Job: turn a hose's oil through a right angle into the side of a small valve, so that the hose runs along that side. Datum: the axis of the hollow bolt that holds the piece.

- Bolt: M3, with a 2.6 mm waist over the middle 3.4 mm of the clamped length. Oil leaves it through a cross hole that may point anywhere.
- Clamped length between the two sealing washers: 5 mm. Washers: 5.2 mm outside, 3 mm bore.
- Hose: 4 mm outside, 2.5 mm bore, at right angles to the bolt.
- Oil at 20 bar, 0.5 litres a minute, either way.
- A 50 N knock at the hose end must not break it.
- Damp, oily surroundings. 2,000 a year.

The washers need two flat, parallel faces 5 mm apart, and drawn square bar already has them. The banjo is turned from 5 mm square brass: the barb is turned on the end, the piece is parted off, and a jig guides the cross-drilling for the bolt. Nickel plating follows.

Brass is strong enough here. At the barb's neck, 2.9 mm outside with a 1.5 mm bore, the knock gives 50 x 5 ÷ 2.2 = about 110 MPa.

The eye is 3.3 mm. Round the bolt's waist that leaves a channel 0.35 mm deep and 3.4 mm long on each side, 2.4 mm² together. This is more than the barb's 1.5 mm bore at 1.8 mm², so the bolt's cross hole may stop at any angle. The eye leaves 0.85 mm of wall at the sides.

The barb has two 3.4 mm cones for the 2.5 mm hose, and its bore runs straight into the eye.

The model, in OpenSCAD:

```openscad
// Banjo. Square eye with a barb along z. The bolt passes along y, through the origin.

$fn = 96;
eps = 0.01;

PASSAGE_D = 1.5;
NECK_D = 2.9;
CONE_D = 3.4;
WAIST_D = 2.7;
TIP_D = 2.3;
REAR_CONE_L = 1.9;
TIP_CONE_L = 2.2;
CONE_LAND = 0.2;
WAIST_L = 0.5;
BARB_MOUTH = 1.8;
BANJO_SIDE = 5;
BANJO_NECK_L = 0.9;
BANJO_FACE_D = 5.6;
BANJO_CHAMFER = 45;
BANJO_EYE = 3.3;
BANJO_CORNERS = BANJO_SIDE / cos(45) + 2 * eps; // just beyond the corners of the square
BANJO_BEVEL = (BANJO_CORNERS - BANJO_FACE_D) / 2 * tan(BANJO_CHAMFER);
BANJO_TIP = BANJO_SIDE / 2 + BANJO_NECK_L + REAR_CONE_L + TIP_CONE_L;

// A body of revolution about z from [radius, z] corners.
module turned(profile) {
    rotate_extrude() polygon(profile);
}

// Neck and two cones, from the shoulder at z = start to the tip.
function barb_profile(start, neck) =
    let (rear = start + neck, front = start + neck + REAR_CONE_L)
    [
        [NECK_D / 2, start],
        [NECK_D / 2, rear],
        [CONE_D / 2, rear],
        [CONE_D / 2, rear + CONE_LAND],
        [WAIST_D / 2, front - WAIST_L],
        [WAIST_D / 2, front],
        [CONE_D / 2, front],
        [CONE_D / 2, front + CONE_LAND],
        [TIP_D / 2, front + TIP_CONE_L]
    ];

// Bore from the eye to the tip, with a 90 degree countersink at the mouth.
module passage() {
    turned([
        [0, 0],
        [PASSAGE_D / 2, 0],
        [PASSAGE_D / 2, BANJO_TIP - (BARB_MOUTH - PASSAGE_D) / 2],
        [BARB_MOUTH / 2 + eps, BANJO_TIP + eps],
        [0, BANJO_TIP + eps]
    ]);
}

module banjo() {
    half = BANJO_SIDE / 2;
    difference() {
        intersection() {
            turned(concat(
                [
                    [0, -half],
                    [BANJO_FACE_D / 2, -half],
                    [BANJO_CORNERS / 2, BANJO_BEVEL - half],
                    [BANJO_CORNERS / 2, half - BANJO_BEVEL],
                    [BANJO_FACE_D / 2, half]
                ],
                barb_profile(half, BANJO_NECK_L),
                [[0, BANJO_TIP]]
            ));
            cube([BANJO_SIDE, BANJO_SIDE, 4 * BANJO_TIP], center = true);
        }
        passage();
        rotate([90, 0, 0])
            cylinder(d = BANJO_EYE, h = BANJO_SIDE + 2 * eps, center = true);
    }
}

banjo();
```
